This is the outer half of a toy robot's left shin and foot, which must be heavy and low so that the toy can balance on this one sole; measure x outward from the leg's middle plane, y backward and z up from the floor, with the knee axis along x at y 0, z 18. Between the halves swings the thigh's disc, 10 mm across, 4.4 mm thick and bored 4.6 mm, on a stem 3.8 mm deep that must move at least 50° either way and hold 41 mN m by friction, while the inner half, whose parting face lies at x -0.125 and whose cheek bears on the disc at x -2.2, offers 2.2 mm screw holes at the knee axis and at y -2.6, z 4.7, with head seats at x -4.3 and -1.6, and 1.7 mm sockets at y -12.2 and 8.6, z 2.4. The body above it hangs down to z 28.5, a child may apply 90 N or 0.45 N m, and 200,000 are needed a year.

Weight low down is the point, so the half is die-cast in zinc, hollowed to walls of about 1 mm. The sole is 28 mm long and reaches 8.9 mm out from the middle. The knee housing has a radius of 6.4 mm and, with the stem's slot through its crown, tops out at z 24.1, clear of the body.

A cast pivot, 4.4 mm at its root and tapering 1°, carries the disc. Friction comes from an O-ring of 1.5 mm cord in a groove whose floor lies 1.15 mm from the disc, a squeeze of 23 %. The pivot ends level with the inner cheek, so the screw clamps metal on metal and leaves the ring's squeeze alone.

The flanks of the slot stop the stem at 58°. Two 1.5 mm dowels line up the halves. The screw holes are cored at 1.85 mm for 2 mm thread-forming screws, which saves drilling. The sole rises 0.6° outward as draft.

The part in CadQuery (millimetres):

```python
"""Left outer leg."""

import math
import cadquery as cq

KNEE_Z = 18
KNEE_SWING = 58
DRAFT, PIN_DRAFT, LEAD_IN = 1.0, 0.6, 0.3
CLAMP_GAP = 0.25  # between halves that screws draw onto a joint: more than their sizes stray
FIT = 0.2  # play across a pivot, dowel or seat
SCREW_D = 2.0
BOSS_D = 4.4
ZINC_PILOT_D = 1.85  # at the mouth; with its draft it is 0.9 d on the mean
STEM_D = 3.8
KNEE_DISC_D, KNEE_DISC_T, KNEE_PIN_D = 10, 4.4, 4.4
KNEE_PROFILE = [(0, 6.4), (2.2, 6.2), (3.0, 5.7), (4.5, 3.9), (4.6, 3.4), (5.1, 3.1), (5.2, 2.75), (5.7, 2.6), (5.9, 2.4)]  # (x, radius)
KNEE_RIVETS, KNEE_RIVET_R, KNEE_RIVET_D = (-28, 32, 148, 208), 4.8, 1.7  # degrees up from the front
RING_CORD = 1.5
RING_SQUEEZE = 0.35
KNEE_PLAY = 0.1
RING_FLOOR_X = KNEE_DISC_T / 2 + RING_CORD - RING_SQUEEZE
RING_GROOVE = [(2.25, 2.0), (2.3, RING_FLOOR_X), (4.2, RING_FLOOR_X), (4.25, 2.0)]  # (radius, x)
KNEE_SCREW_L, KNEE_SEAT_X = 8, -4.3
SOLE = [(0, -15.9), (3, -15.6), (5.9, -13.8), (7.7, -9.3), (8.5, -2), (8.9, 5.5), (8.2, 9.8), (5.6, 11.6), (0, 12)]  # half outline
WELT = [(0, 0.25), (0.3, 0), (1.9, 0), (2.4, 0.35), (2.7, 1.6)]  # (z, inset)
FOOT = {0: [(-14.8, 1.5), (-14.6, 4.3), (-13.4, 6.4), (-7.2, 9.9), (-2.3, 12.2), (4, 13.7), (8.6, 11.6), (10.7, 6.5), (11.1, 1.5)],  # side profiles (y, z) by x
        3.0: [(-14.4, 1.5), (-14.2, 4.2), (-13.0, 6.3), (-7.0, 9.6), (-2.2, 11.9), (4, 13.5), (8.4, 11.4), (10.5, 6.4), (10.9, 1.5)],
        3.8: [(-14.0, 1.5), (-13.8, 4.1), (-12.6, 5.9), (-6.4, 8.6), (-1.6, 11.2), (4, 13.3), (8, 11), (9.9, 6.3), (10.4, 1.5)],
        5.2: [(-12.9, 1.5), (-12.7, 4), (-11.4, 5.8), (-5.6, 8.3), (-1, 11), (4, 12.9), (7.8, 10.7), (9.7, 6.2), (10.2, 1.5)],
        6.0: [(-11.5, 1.5), (-11.3, 3.9), (-10, 5.5), (-4.3, 7.3), (0.2, 10), (4.1, 11.9), (7.3, 10), (9.2, 6), (9.7, 1.5)],
        7.0: [(-8.0, 1.5), (-7.8, 3.7), (-6.6, 5.3), (-2.9, 6.9), (0.8, 9.6), (4.2, 11.3), (7, 9.6), (8.8, 5.8), (9.1, 1.5)],
        7.7: [(-2.5, 1.5), (-2.3, 3), (-1.6, 4.6), (-0.3, 6.6), (1.6, 9), (4.2, 10.3), (6.6, 8.8), (7.9, 5.6), (8.1, 1.5)]}
FOOT_ROOM = {-1: [(-13.9, 1.0), (-13.6, 4.1), (-12.6, 5.9), (-7.0, 9.4), (-2.1, 11.2), (4, 12.4), (8.0, 11), (9.8, 6.4), (10.3, 1.0)],  # a wall of 1 mm and more
             3.3: [(-13.0, 1.1), (-12.7, 3.8), (-11.7, 5.3), (-5.9, 7.8), (-1, 10.4), (4, 12.1), (7.3, 10.3), (9.0, 6.1), (9.4, 1.1)],
             4.8: [(-11.7, 1.15), (-11.4, 3.6), (-10.1, 5.2), (-4.5, 7.0), (0.2, 9.7), (4.1, 11.5), (7.0, 9.7), (8.6, 5.9), (9.1, 1.15)],
             5.8: [(-8.7, 1.2), (-8.4, 3.3), (-6.9, 4.9), (-2.8, 6.5), (1.1, 9.1), (4.1, 10.7), (6.6, 9.1), (8.1, 5.7), (8.6, 1.2)],
             6.4: [(-4.9, 1.25), (-4.6, 3), (-3.9, 4.1), (-1.6, 6.2), (1.5, 8.8), (4.2, 10.3), (6.4, 8.8), (7.9, 5.5), (8.4, 1.25)]}
ANKLE, ANKLE_PROFILE = (4, 6.5), [(6.8, 3.7), (8.2, 3.2), (8.5, 2.9), (8.5, 2.5), (8.2, 2.3), (8.2, 2.1), (8.5, 1.9)]  # (y, z); (x, radius)
ANKLE_HOLLOW = (7.2, 4.6)  # x of its floor, and diameter
HEEL, HEEL_R = (8.2, 6.2), 3.8
KNEE_BLEND, KNEE_BLEND_AT = [(-1.1, 4.3, -5.3, 5.3, 3), (-0.4, 3.9, -4.4, 4.4, 3), (0.2, 3.7, -4.0, 4.0, 3), (0.9, 3.6, -4.0, 4.0, 3)], (1.1, 12.7, 12)  # rows as stack() takes them; (y, z) and tilt
FOOT_SCREW, FOOT_SCREW_L, FOOT_SEAT_X = (-2.6, 4.7), 7, -1.6
DOWELS, DOWEL_D, DOWEL_BOSS_D = [(-12.2, 2.4), (8.6, 2.4)], 1.5, 3.1
FAR = 60  # beyond any piece


def tan(degrees):
    return math.tan(math.radians(degrees))


def way(degrees):
    return math.cos(math.radians(degrees)), math.sin(math.radians(degrees))


def both(half):
    """A symmetric run of points from its half; a point on the middle stands once."""
    other = [(-p[0], *p[1:]) for p in half[::-1] if p[0]]
    return other + half if half[0][0] == 0 else half + other


def eased(rows, at):
    """The row at this value of the first column, on curves that pass through the rows without overshoot."""
    rates = [[(v - u) / (b[0] - a[0]) for u, v in zip(a, b)] for a, b in zip(rows, rows[1:])]
    slopes = [rates[0], *([2 * p * q / (p + q) if p * q > 0 else 0 for p, q in zip(a, b)] for a, b in zip(rates, rates[1:])), rates[-1]]
    k = min(max(sum(r[0] <= at for r in rows) - 1, 0), len(rows) - 2)
    h = rows[k + 1][0] - rows[k][0]
    t = (at - rows[k][0]) / h
    return [(1 + 2 * t) * (1 - t) ** 2 * a + t * (1 - t) ** 2 * h * p + t * t * (3 - 2 * t) * b + t * t * (t - 1) * h * q for a, b, p, q in zip(rows[k], rows[k + 1], slopes[k], slopes[k + 1])]


def evenly(rows, count, columns):
    """So many rows at even steps along the outline: a loft through uneven sections bulges."""
    run = [0]
    for a, b in zip(rows, rows[1:]):
        run.append(run[-1] + math.dist(a[:columns], b[:columns]))
    table = [(s, *row) for s, row in zip(run, rows)]
    return [eased(table, run[-1] * k / (count - 1))[1:] for k in range(count)]


def full(degrees, fullness):
    """A point of the unit oval: fullness 2 is a circle, 4 nearly a square."""
    c, s = way(degrees)
    r = (abs(c) ** fullness + abs(s) ** fullness) ** (-1 / fullness)
    return r * c, r * s


def hoop(points):
    return cq.Wire.assembleEdges([cq.Edge.makeSpline([cq.Vector(*p) for p in points], periodic=True, parameters=list(range(len(points) + 1)))])


def arch(points):
    """A smooth curve through the points, closed by a straight line."""
    points = [cq.Vector(*p) for p in points]
    return cq.Wire.assembleEdges([cq.Edge.makeSpline(points, parameters=list(range(len(points)))), cq.Edge.makeLine(points[-1], points[0])])


def smooth(points, grow=0.0, count=36):
    """Even points on the smooth closed outline through (u, v) points, moved outward by grow."""
    line = cq.Edge.makeSpline([cq.Vector(*p) for p in points], periodic=True)
    turn = math.copysign(1, sum(a[0] * b[1] - a[1] * b[0] for a, b in zip(points, points[1:] + points[:1])))
    spots = [line.positionAt(k / count) + line.tangentAt(k / count).cross(cq.Vector(0, 0, turn * grow)) for k in range(count)]
    return [(p.x, p.y) for p in spots]


def turned(profile, origin, axis=(1, 0, 0)):
    """A solid of revolution about the axis, from (radius, height) points."""
    base = cq.Plane(origin, normal=axis)
    radial = base.xDir * 0.8 + base.yDir * 0.6
    return (
        cq.Workplane(cq.Plane(origin, radial, radial.cross(base.zDir)))
        .polyline(profile)
        .close()
        .revolve(360, (0, 0, 0), (0, 1, 0))
    )


def pin_x(at, x0, x1, d, draft):
    """A round pin along x, d across at its start and widening by its draft."""
    length = abs(x1 - x0)
    return turned([(0, 0), (d / 2, 0), (d / 2 + length * tan(draft), length), (0, length)], (x0, *at), (x1 - x0, 0, 0))


def spigot(at, x0, x1, d):
    """A locating pin along x, d across at its root, with a lead-in at its tip."""
    length = abs(x1 - x0)
    tip = d / 2 - length * tan(DRAFT)
    return turned([(0, 0), (d / 2, 0), (tip, length - LEAD_IN), (tip - LEAD_IN, length), (0, length)], (x0, *at), (x1 - x0, 0, 0))


def stack(rows, count):
    """A smooth body along z through rows of (z, half width, front y, back y, fullness)."""
    return cq.Workplane(obj=cq.Solid.makeLoft([
        hoop([(a * c, abs(s) * (back if s > 0 else front), z) for c, s in (full(t, n) for t in range(30, 390, 15))])
        for z, a, front, back, n in evenly(rows, count, 3)]))


def foot_loft(outline, ruled=False):
    """The foot's side profiles as a loft across the foot."""
    rows = [(at, *(v for p in points for v in p)) for at, points in outline.items()]
    sections = rows if ruled else evenly(rows, 32, 2)
    return cq.Workplane(obj=cq.Solid.makeLoft([arch([(row[0], *row[k:k + 2]) for k in range(1, len(row), 2)]) for row in sections], ruled))


def leg_skin():
    """The +x half of knee housing and foot, solid."""
    outline = both(SOLE[:-1])[::-1] + [SOLE[-1]]
    welt = cq.Solid.makeLoft([hoop([(x, y, z - 0.05) for x, y in smooth(outline[3:] + outline[:3], -inset)]) for z, inset in WELT], True)
    leg = (
        foot_loft(FOOT)
        .union(cq.Workplane(obj=welt))
        .union(turned([(0, 0), *((r, x) for x, r in KNEE_PROFILE), (0, KNEE_PROFILE[-1][0])], (0, 0, KNEE_Z)))
        .union(turned([(0, ANKLE_PROFILE[0][0]), *((r, x) for x, r in ANKLE_PROFILE), (0, ANKLE_PROFILE[-1][0] + 0.15)], (0, *ANKLE)))
        .union(cq.Workplane(cq.Plane((0, *HEEL), normal=(1, 0, 0))).sphere(HEEL_R))
        .union(stack(KNEE_BLEND, 6).rotate((0, 0, 0), (1, 0, 0), KNEE_BLEND_AT[2]).translate((0, *KNEE_BLEND_AT[:2])))
    )

    (x0, r0), (x1, r1) = KNEE_PROFILE[2:4]
    rivet = [(0, -0.6), (KNEE_RIVET_D / 2 + 0.5, -0.6), (KNEE_RIVET_D / 2 - 0.15, 0.25), (0.45, 0.25), (0.25, 0.05), (0, 0.05)]
    for c, s in map(way, KNEE_RIVETS):
        at = (x0 + (x1 - x0) * (r0 - KNEE_RIVET_R) / (r0 - r1), -KNEE_RIVET_R * c, KNEE_Z + KNEE_RIVET_R * s)
        leg = leg.union(turned(rivet, at, (r0 - r1, (x0 - x1) * c, (x1 - x0) * s)))

    half = (
        cq.Workplane("XZ")
        .polyline([(CLAMP_GAP / 2, 0), (12, 12 * tan(PIN_DRAFT)), (12, FAR), (CLAMP_GAP / 2, FAR)])  # the sole has draft
        .close()
        .extrude(FAR, both=True)
    )
    return leg.intersect(half)


def leg_shell(screw_boss_d):
    """That half hollowed, with bosses for the foot's screw and two dowels."""
    room = foot_loft(FOOT_ROOM, ruled=True).union(pin_x(ANKLE, 4, ANKLE_HOLLOW[0], ANKLE_HOLLOW[1], -DRAFT))
    room = room.cut(pin_x(FOOT_SCREW, -2, 9, screw_boss_d, DRAFT))
    for at in DOWELS:
        room = room.cut(pin_x(at, -2, 9, DOWEL_BOSS_D, DRAFT))
    for half, top in ((0.75, FOOT_SCREW[1] + 9), (screw_boss_d / 2 - 0.7, FOOT_SCREW[1])):  # a web up to the instep, and a foot for the boss
        web = (
            cq.Workplane(cq.Plane((9, FOOT_SCREW[0], top / 2), (0, 1, 0), (-1, 0, 0)))
            .rect(2 * half, top)
            .extrude(11, taper=2 * DRAFT)
        )
        room = room.cut(web)
    return leg_skin().cut(room)


def cut_knee_room(leg):
    """The room of the knee's eye and of its stem, which swings so far either way from straight up; its flanks are the stops."""
    floor = KNEE_DISC_T / 2 + KNEE_PLAY
    half_width = STEM_D / 2
    c, s = way(KNEE_SWING)
    flank = [(half_width * c, -half_width * s), (half_width * c + 12 * s, 12 * c - half_width * s), (8, 14)]
    stem_room = cq.Workplane("YZ", origin=(0, 0, KNEE_Z)).polyline(both(flank)).close().extrude(floor)
    return (
        leg.cut(pin_x((0, KNEE_Z), 0, floor, KNEE_DISC_D + 2 * FIT, -PIN_DRAFT))
        .cut(stem_room)
        .cut(turned(RING_GROOVE, (0, 0, KNEE_Z)))
    )


def make_left_outer_leg():
    leg = cut_knee_room(leg_shell(2 * SCREW_D))
    leg = leg.union(spigot((0, KNEE_Z), KNEE_DISC_T / 2 + KNEE_PLAY, -KNEE_DISC_T / 2, KNEE_PIN_D))  # the knee's pivot
    for at in DOWELS:
        leg = leg.union(spigot(at, 1, -1.5, DOWEL_D))
    return (
        leg.union(pin_x(FOOT_SCREW, 1, -CLAMP_GAP / 2, BOSS_D - 0.7, -2 * DRAFT))
        .cut(pin_x((0, KNEE_Z), -KNEE_DISC_T / 2, KNEE_SEAT_X + KNEE_SCREW_L + 0.7, ZINC_PILOT_D, -PIN_DRAFT))
        .cut(pin_x(FOOT_SCREW, -CLAMP_GAP / 2, FOOT_SEAT_X + FOOT_SCREW_L + 0.6, ZINC_PILOT_D, -PIN_DRAFT))
    )


result = make_left_outer_leg()
```
